- 2,000,000 a year. Top of a small drone's brushless motor: joins shaft, magnet ring and two propeller blades. Datum: shaft axis and the flat face that the blades' screws seat on.
- Shaft: 2.02 mm at its upper end, flush with that face.
- Upper bearing: its inner race, 3.2 mm across, lies 3.5 mm below the face and must be held at that depth.
- Steel ring for the magnets: 18 mm outside, 16.8 mm bore, upper edge 1.2 mm down, bonded. The magnets start 2.5 mm down.
- Blades: one M1.6 shoulder screw each, 5 mm either side of the axis, with 2.4 mm of thread. The windings, which stand still, start 3 mm down. So does the upper bearing's housing stand still: it starts 2.9 mm down, with a 4.2 mm hole above the bearing.
- Each blade pulls outward with 44 N at 12,800 rpm, about 2.5 mm above the face; together they lift 1.5 N.
- The windings need cooling air from above.

Everything here must run true to one axis, so the spigot, hub and shaft hole are turned in one chucking from 6061-T6 bar. The top is then faced, milled and tapped.

- A 2 mm hole presses on to the shaft over the full 3.5 mm of the hub. The hub is 3.1 mm across, so it meets only the bearing's inner race.
- The 16.76 mm spigot centres the steel ring with 0.04 mm for glue, and the 1.2 mm rim sets its height.
- A crossbar 6 mm wide and 2.5 mm thick carries the blades. Their pulls cancel through it: 44 N over (6 − 2) x 2.5 mm² beside the shaft is 4.4 MPa. They act 2.5 + 1.25 = 3.75 mm above its middle, and so bend it too: 44 N x 3.75 mm over 4 x 2.5² / 6 mm³ is 40 MPa. That makes 44 MPa, against the 240 MPa or more at which 6061-T6 yields. The crossbar also clears the bearing's housing by 0.4 mm. Its thickness takes the whole 2.4 mm of thread, so no screw tip reaches the windings.
- A 2.4 mm spoke crosses it. The four windows between them let air down to the windings and save weight; their corners have 1.1 mm radii for the cutter.

CAD program (OpenSCAD, mm):

```openscad
// Bell.

$fn = 96;

bell_d = 18;
bell_t = 2.5;
bell_rim = 1.2;
bell_chamfer = 0.5;
bell_hub_d = 3.1;
bell_hub = 3.5;
window_r = 7.5;
spoke_w = 2.4;
crossbar_w = 6;
window_corner = 1.1;
ring_bore = 16.8;
glue = 0.04;
shaft_d = 2;
lead_in = 0.3;
m16 = 1.6;
pivot_r = 5;
eps = 0.01;

module bell_windows() {
    offset(r = window_corner)
        offset(delta = -window_corner)
            difference() {
                circle(window_r);
                square([bell_d, crossbar_w], center = true);
                square([spoke_w, bell_d], center = true);
            }
}

module bell_body() {
    rim_r = bell_d / 2;
    ring_r = (ring_bore - glue) / 2;
    hub_r = bell_hub_d / 2;

    rotate_extrude()
        polygon([
            [0, 0],
            [rim_r - bell_chamfer, 0],
            [rim_r, -bell_chamfer],
            [rim_r, -bell_rim],
            [ring_r, -bell_rim],
            [ring_r, -bell_t + lead_in],
            [ring_r - lead_in, -bell_t],
            [hub_r, -bell_t],
            [hub_r, -bell_hub],
            [0, -bell_hub]
        ]);
}

module hole(d) {
    translate([0, 0, -bell_hub - eps])
        cylinder(d = d, h = bell_hub + 2 * eps);
}

module bell() {
    difference() {
        bell_body();
        translate([0, 0, -bell_t - eps])
            linear_extrude(bell_t + 2 * eps)
                bell_windows();
        hole(shaft_d);
        for (a = [0, 180])
            rotate([0, 0, a])
                translate([pivot_r, 0, 0])
                    hole(m16);
    }
}

bell();
```
